Purpose: join a spindle housing to the sliding saddle below it, over a sheet cover that runs between them. 30 a year.

- Datum: the saddle's middle, x along the travel.
- Saddle: two raised ribs, 20 wide and 220 long, centred at y ±168. Each has M8 threads at x −70, 0 and 70, and a reamed 8 mm dowel hole at x 95.
- Housing foot: flat, 236 × 420, lying fully on this part. Its M12 bolts come from above at x ±100, y ±190, and its dowels share the saddle's positions.
- The cover passes 2 mm below the ribs' tops, so nothing may hang down between them.
- Load: about 1.8 kN down, and an estimated 400 N m that tips the housing along x.
- The spindle must stay parallel to the travel. Keep the stack low.

The foot needs a flat seat wider than the saddle, and the cover leaves no room for ribs, so this is a plain plate of 236 × 420 mm. It is laser-cut from 12 mm S235 and ground on both faces to 11.5 mm, because any error here tilts the spindle.

The foot covers the whole top, so the six M8 heads must vanish. They sit in counterbores 8.3 mm deep, which leave 3.2 mm under each head, backed by the rib. If the front pair alone resists the tipping, 180 mm from the saddle's far end, each screw pulls 400 / 0.18 / 2 = 1.1 kN. That is about 8 MPa of shear in the remaining metal.

The M12 threads run through the full thickness, about one diameter, and lie outside the ribs, so bolt ends can pass through freely.

Two 8 mm dowel holes are reamed with foot and saddle once the housing is aligned.

CAD program (build123d, mm):

```python
"""Carriage plate."""

import math
from typing import NamedTuple
from build123d import *

NZ = (0, 0, -1)
COARSE = {3: 0.5, 4: 0.7, 5: 0.8, 6: 1, 8: 1.25, 10: 1.5, 12: 1.75}  # ISO 261 pitches
CLEAR = {3: 3.4, 4: 4.5, 5: 5.5, 6: 6.6, 8: 9, 10: 11, 12: 13.5}  # ISO 273 medium
SINK = {3: 6.5, 4: 8, 5: 10, 6: 11, 8: 14}  # counterbores for the heads of ISO 4762 cap screws
EDGE_BREAK = 0.3  # chamfer on the cut edges of plates that are too large to tumble


class Holes(NamedTuple):
    """Like holes: their mouths, the way they run, and their depth at full diameter."""

    d: float
    at: list
    depth: float
    way: tuple = NZ
    blind: bool = False
    thread: float = 0  # length of the thread; d is then its major diameter
    pitch: float = 0
    sink: tuple = ()  # counterbore: diameter, depth
    reamed: bool = False

    @property
    def core(self):
        return round(self.d - self.pitch, 1) if self.thread else self.d

    @property
    def counterdrilled(self):
        """The sink only clears the tap, and ends in a drill's cone."""
        return bool(self.sink) and self.sink[0] < 1.2 * self.d


def tapped(m, at, depth, way=NZ, blind=False, pitch=0, sink=()):
    pitch = pitch or COARSE[m]
    return Holes(m, at, depth + 3 * pitch * blind, way, blind, depth, pitch, sink)


def clear(m, at, depth, way=NZ, sunk=0):
    return Holes(CLEAR[m], at, depth, way, sink=(SINK[m], sunk) if sunk else ())


def grid(xs, ys, zs):
    return [(x, y, z) for x in xs for y in ys for z in zs]


def both(size, about=0):
    return [about - size, about + size]


def row(pitch, count, about=0):
    return [about + pitch * (k - (count - 1) / 2) for k in range(count)]


def stepped(start, *lands, edge=0.5, bore=False):
    """A turned contour as (diameter, z) from lands (diameter, z where it ends); its outside corners are chamfered."""
    way, points = (-1 if bore else 1), []
    for k, (d, end) in enumerate(lands):
        before = way * (d - lands[k - 1][0]) if k else math.inf
        after = way * (d - lands[k + 1][0]) if k + 1 < len(lands) else math.inf
        points += [(d - 2 * way * edge, start), (d, start + edge)] if edge and before > 2 * edge else [(d, start)]
        points += [(d, end - edge), (d - 2 * way * edge, end)] if edge and after > 2 * edge else [(d, end)]
        start = end
    return points


CARRIAGE_L = 236
CARRIAGE_W = 420
CARRIAGE_T = 11.5
SADDLE_W = 356
EAR_W = 20
EAR_SCREWS = grid(row(70, 3), both((SADDLE_W - EAR_W) / 2), [0])
HEAD_BOLTS = grid(both(100), both(190), [0])
HEAD_DOWEL = 8
HEAD_DOWELS = grid([95], both((SADDLE_W - EAR_W) / 2), [0])


def at_height(points, z):
    return [(x, y, z) for x, y, *_ in points]


CARRIAGE_HOLES = [
    clear(8, at_height(EAR_SCREWS, CARRIAGE_T), CARRIAGE_T, sunk=8.3),
    tapped(12, at_height(HEAD_BOLTS, CARRIAGE_T), CARRIAGE_T),
    Holes(HEAD_DOWEL, at_height(HEAD_DOWELS, CARRIAGE_T), CARRIAGE_T, reamed=True),
]
CUT = Mode.SUBTRACT


def drill(table):
    """Cuts the holes of a table: core, thread at its major diameter, drill point and counterbore."""
    for holes in table:
        point = holes.core / 2 / math.tan(math.radians(59)) * holes.blind
        lands = [land for land in (holes.sink, (holes.d, holes.thread) if holes.thread else ()) if land]
        if not lands or lands[-1][1] < holes.depth:
            lands.append((holes.core, holes.depth))
        contour = [(0, 0), *stepped(0, *lands, edge=0), (0, holes.depth + point)]
        if holes.counterdrilled:
            contour[3] = (holes.d, holes.sink[1] + (holes.sink[0] - holes.d) / 2 / math.tan(math.radians(59)))
        cutter = Solid.revolve(Face(Wire.make_polygon([(d / 2, 0, z) for d, z in contour])), 360, Axis.Z)
        add([Plane(mouth, z_dir=holes.way) * cutter for mouth in holes.at], mode=CUT)


def level_faces(piece):
    return piece.faces().filter_by(Plane.XY).sort_by(Axis.Z)


def plate(x0, x1, y0, y1, t, holes=(), z=0, chamfered=0):
    """chamfered: 1 breaks the edges of the top face, 2 those of both."""
    with BuildPart() as piece:
        with BuildSketch(Plane.XY.offset(z)):
            with Locations((x0, y0)):
                Rectangle(x1 - x0, y1 - y0, align=Align.MIN)
        extrude(amount=t)
        if chamfered:
            chamfer(level_faces(piece)[-chamfered:].edges(), EDGE_BREAK)
        drill(holes)
    return piece.part


result = plate(*both(CARRIAGE_L / 2), *both(CARRIAGE_W / 2), CARRIAGE_T, CARRIAGE_HOLES, chamfered=2)
```
